Each side of a robot's wrist has an oil-filled gear space that this part closes, 600 a year for both sides. Measured from the tilt axis and outward from the joint face, a wheel of 160.4 mm diameter reaches 13 mm out, with a screw head at its centre reaching 21 mm; a pinion of 83.6 mm turns 118 mm behind it, and its shaft ends in a 32 mm ball bearing, 15 to 24 mm out, which with a 1 mm shim pushes outward with up to 1.2 kN. The wrist offers two 5 mm dowels 122 mm behind the axis, 55 mm above and below, and eight M5 threads at (78, ±45), (−3, ±90), (−92, ±66) and (−160, ±32) mm, and users want to fix light equipment outside.

Both sides have the same threads, and gears of the same diameters, so one cover, turned over, serves both. That makes 600 castings a year from one sand pattern. A356 keeps the wrist light.

The gear room is milled to radii of 81.5 and 43.5 mm, which clears wheel and pinion by 1.3 and 1.7 mm. A shallow dome makes room for the central screw head.

The cover goes on last, over a bearing that already sits on its shaft. Its seat is therefore 32.02 mm, a sliding fit, and 10 mm deep for bearing and shim. Behind it stand 4 mm of metal; the thrust shears them with 1,200/(π × 32 × 4) = 3 MPa.

One dowel hole is round and the other a slot in line with it, so small errors in spacing don't jam the cover. The screw heads sink into pockets. A raised pad over the pinion has four M5 threads for equipment.

CAD program (CadQuery, mm):

```python
"""Wrist cover. The origin lies on the tilt axis, 78 mm inside the joint face; y points outward, x forward and z up."""

import math
import cadquery as cq

STOCK = 3
LEAD_IN = 0.8
DRILL_POINT = 140
SLIDE = 0.03
FLOAT = 0.02
SHIM = 1


def polar(radius, angle, about=(0, 0)):
    return (about[0] + radius * math.cos(math.radians(angle)), about[1] + radius * math.sin(math.radians(angle)))


def belt(circles, level, inset=0):
    """The outline of a belt round the circles (x, z, radius), drawn at y = level."""
    turns = []
    for (u, v, r), (u2, v2, r2) in zip(circles, circles[1:] + circles[:1]):
        turns.append(math.degrees(math.atan2(v2 - v, u2 - u) - math.acos((r - r2) / math.hypot(u2 - u, v2 - v))))
    sketch = cq.Workplane("XZ", origin=(0, level, 0))
    for k, (u, v, r) in enumerate(circles):
        first, sweep = turns[k - 1], (turns[k] - turns[k - 1]) % 360
        start, middle, end = [polar(r - inset, first + a, (u, v)) for a in (0, sweep / 2, sweep)]
        sketch = sketch.lineTo(*start) if k else sketch.moveTo(*start)
        sketch = sketch.threePointArc(middle, end)
    return sketch.close()


def tapered(circles, levels):
    """A loft through one outline at (level, inset) pairs."""
    return cq.Workplane(obj=cq.Solid.makeLoft([belt(circles, level, inset).val() for level, inset in levels], True))


def revolved(profile, spot=(0, 0)):
    """A round body along y at that spot, from (radius, level)."""
    return cq.Workplane("XY").polyline(profile).close().revolve(360).translate((spot[0], 0, spot[1]))


def tip(d):
    return d / 2 / math.tan(math.radians(DRILL_POINT / 2))


CHEEK_Y = 78
SIDE_AT = (-2 * (39 + 79) / 2, 0)  # module 2, 39 and 79 teeth
CHEEK = [(0, 0, 96), (-90, 48, 30), (-140, 22, 33), (-140, -22, 33), (-90, -48, 30)]
CHEEK_ROOM = [(0, 0, 81.5), (*SIDE_AT, 43.5)]
CHEEK_SCREWS = [(x, s * z) for x, z in (polar(90, 30), polar(90, 92), (-92, 66), (-160, 32)) for s in (1, -1)]
CHEEK_DOWELS = [(-122, 55), (-122, -55)]
ROOM_FLOOR = 93
BEARING_OUTSIDE, BEARING_WIDTH = 32, 9
CHEEK_HEADS, CHEEK_PAD_Y = 88, 107
CHEEK_PAD = [(SIDE_AT[0], -30, 23), (SIDE_AT[0], 30, 23)]
CHEEK_PAD_HOLES = [(SIDE_AT[0] + x, z) for x in (-9, 9) for z in (-34, 34)]  # for the user's equipment

# body
crown = (
    cq.Sketch()
    .polygon([(0, 95), (84, 95), (80, 98.5), (44, 104.5), (41, 106.5), (0, 106.5), (0, 95)])
    .vertices(cq.selectors.NearestToPointSelector((80, 98.5, 0)))
    .fillet(10)
    .reset()
    .vertices(cq.selectors.NearestToPointSelector((44, 104.5, 0)))
    .fillet(4)
    .reset()
    .vertices(cq.selectors.NearestToPointSelector((41, 106.5, 0)))
    .fillet(2)
    .reset()
)
cover = (
    tapered(CHEEK, [(CHEEK_Y - STOCK, 0.5), (99, 3)])
    .faces(">Y").edges().fillet(9)
    .union(cq.Workplane("XY").placeSketch(crown).revolve(360))
    .union(tapered(CHEEK_PAD, [(95, -1), (CHEEK_PAD_Y + 2, 1)]))
)

# joint face and equipment pad
cover = cover.cut(cq.Workplane("XZ", origin=(0, CHEEK_Y, 0)).rect(600, 600).extrude(60))
cover = cover.cut(cq.Workplane("XZ", origin=(0, CHEEK_PAD_Y, 0)).rect(600, 600).extrude(-60))

# gear room
cover = cover.cut(revolved([(0, 90), (70, 90), (66, 94), (22, 101), (0, 101)]))
cover = cover.cut(belt(CHEEK_ROOM, ROOM_FLOOR).extrude(ROOM_FLOOR - CHEEK_Y + 1))

# side bearing
r = (BEARING_OUTSIDE + FLOAT) / 2
bearing_floor = ROOM_FLOOR + BEARING_WIDTH + SHIM
cover = cover.cut(
    revolved(
        [(0, bearing_floor), (r, bearing_floor), (r, ROOM_FLOOR + LEAD_IN), (r + LEAD_IN + 2, ROOM_FLOOR - 2), (0, ROOM_FLOOR - 2)],
        SIDE_AT,
    )
)

# screws and screw pockets
cover = cover.cut(cq.Workplane("XZ", origin=(0, CHEEK_Y - 2, 0)).pushPoints(CHEEK_SCREWS).circle(5.5 / 2).extrude(-23.5))
cover = cover.cut(cq.Workplane("XZ", origin=(0, CHEEK_HEADS, 0)).pushPoints(CHEEK_SCREWS).circle(9.5 / 2).extrude(-14))

# dowel, reamed
cover = cover.cut(
    revolved(
        [(0, CHEEK_Y - 2), (2.5, CHEEK_Y - 2), (2.5, CHEEK_Y + 7), (2.4, CHEEK_Y + 7), (2.4, CHEEK_Y + 7.5), (0, CHEEK_Y + 7.5 + tip(4.8))],
        CHEEK_DOWELS[0],
    )
)

# dowel slot, in line with the other dowel
cover = cover.cut(
    cq.Workplane("XZ", origin=(0, CHEEK_Y + 7, 0))
    .center(*CHEEK_DOWELS[1])
    .slot2D(2 + 5 + SLIDE, 5 + SLIDE, 90)
    .extrude(8)
)

# equipment, tapped M5
for spot in CHEEK_PAD_HOLES:
    cover = cover.cut(
        revolved(
            [
                (0, CHEEK_PAD_Y + 2),
                (2.5, CHEEK_PAD_Y + 2),
                (2.5, CHEEK_PAD_Y - 7),
                (2.1, CHEEK_PAD_Y - 7),
                (2.1, CHEEK_PAD_Y - 9.1),
                (0, CHEEK_PAD_Y - 9.1 - tip(4.2)),
            ],
            spot,
        )
    )

result = cover
```
